Fingers, gravel and cable ends must stay out of the mesh where a pinion drives our robot's slewing ring. The guard stands still on the deck.

Datum: the ring's axis at deck level, x forward, z up.

- Ring gear: 285 mm over its teeth, which lie from z 6 to 30. It turns.
- Ring's inner race: 210 mm diameter, standing on the deck. It does not turn.
- Pinion: axis at x 165, 55 mm over its teeth, from z 5 to 31. A 36 mm washer on top ends at z 36.
- Pinion's flange: 82 mm diameter, rising to z 2.
- Turning plate above: underside at z 40.
- Deck: M5 threads at x 142, y 64 and −64.

There is no load beyond a knock. It sits outdoors in sun and rain. One per robot, 12 a year.

The shape is a thin curved wall joined to a pot, awkward to fold or mill. At twelve a year it is printed, in ASA, which stands sunlight. It is printed on its roof, with supports.

The wall is 4 mm thick and follows the ring at 144.5 mm radius, 2 mm clear of the teeth. The pot over the pinion has a 61 mm bore, 3 mm clear all round, and opens toward the ring where the teeth mesh.

Height is tight. The roof's underside is at z 37, 1 mm over the washer, and its top at z 39, 1 mm under the turning plate. That leaves a roof of 2 mm. A recess of 88 mm diameter and 3.5 mm depth at the bottom clears the pinion's flange.

Two round lugs, 5 mm thick, take the M5 screws outside the ring.

A plain wall would leave its two ends open: a gap 10 mm high lies between the ring's teeth and the turning plate, and a 5 mm stone can ride in between two teeth, which are 5.6 mm deep. Under the ring gear there is a third way in, 6 mm high, which runs back to the inner race. So each end of the wall has a tongue and a brush.

The tongue is printed with the wall, lies on the deck and points to the ring's axis. It is 8 mm wide and 5 mm high, 1 mm clear of the gear, and reaches 38.5 mm inward from the wall's inner face, to 1 mm short of the inner race.

The brush is a stiff nylon strip brush with a stainless steel back, 5 mm square. It is cut 34 mm long and stands on the tongue, so it ends level with the roof. Its bristles reach 10 mm inward from the wall's inner face, past the roots of the teeth. A post at the wall's end holds the back in a seat that is open away from the pinion. The brush is glued in from there once the ring is on, because the ring would catch the bristles on its way down.

CAD program (FreeCAD, mm):

```python
"""Gear guard. Covers the pinion and the teeth that run into it."""

import FreeCAD as App
import Part
from FreeCAD import Vector

CLEAR = {3: 3.4, 4: 4.5, 5: 5.5, 6: 6.6, 8: 9, 10: 11}
TURRET_X = -50
SLEW_MODULE, RING_TEETH, PINION_TEETH = 2.5, 112, 20
PINION_X = TURRET_X + SLEW_MODULE * (RING_TEETH + PINION_TEETH) / 2
GEAR_GUARD_D, GEAR_GUARD_H, GEAR_GUARD_SCREWS = 297, 39, [(142, -64), (142, 64)]
GUARD_END, TONGUE_H = 34, 5  # the angle of the brush and tongue at each end of the wall


def oblong(x0, x1, y0, y1, height, z=0):
    return Part.makeBox(x1 - x0, abs(y1 - y0), height, Vector(x0, min(y0, y1), z))


pinion = Vector(PINION_X - TURRET_X, 0, 0)
guard = Part.makeCylinder(GEAR_GUARD_D / 2, GEAR_GUARD_H)
guard = guard.common(oblong(100, 160, -80, 80, GEAR_GUARD_H))
guard = guard.fuse(Part.makeCylinder(34, GEAR_GUARD_H, pinion))
for x, y in GEAR_GUARD_SCREWS:
    guard = guard.fuse(Part.makeCylinder(12, 5, Vector(x, y, 0)))
guard = guard.removeSplitter()

guard = guard.cut(Part.makeCylinder(GEAR_GUARD_D / 2 - 4, GEAR_GUARD_H + 2, Vector(0, 0, -1)))
guard = guard.cut(Part.makeCylinder(61 / 2, GEAR_GUARD_H - 2, pinion))
guard = guard.cut(Part.makeCylinder(88 / 2, 3.5, pinion))
for x, y in GEAR_GUARD_SCREWS:
    guard = guard.cut(Part.makeCylinder(CLEAR[5] / 2, 5, Vector(x, y, 0)))

for s in (-1, 1):
    end = (Vector(0, 0, 0), Vector(0, 0, 1), s * GUARD_END)  # x runs out from the ring's axis
    # A post, and in it the seat for the 5 mm back of a strip brush, which is glued in once the ring is on
    guard = guard.fuse(oblong(146, 153.5, -6.5 * s, 4 * s, GEAR_GUARD_H).rotated(*end))
    guard = guard.cut(oblong(140, 149.5, -2.5 * s, 5 * s, GEAR_GUARD_H, TONGUE_H).rotated(*end))
    # The tongue closes the space under the ring gear, and the brush stands on it
    guard = guard.fuse(oblong(106, 150, -4 * s, 4 * s, TONGUE_H).rotated(*end)).removeSplitter()

result = guard
Part.show(result)
```
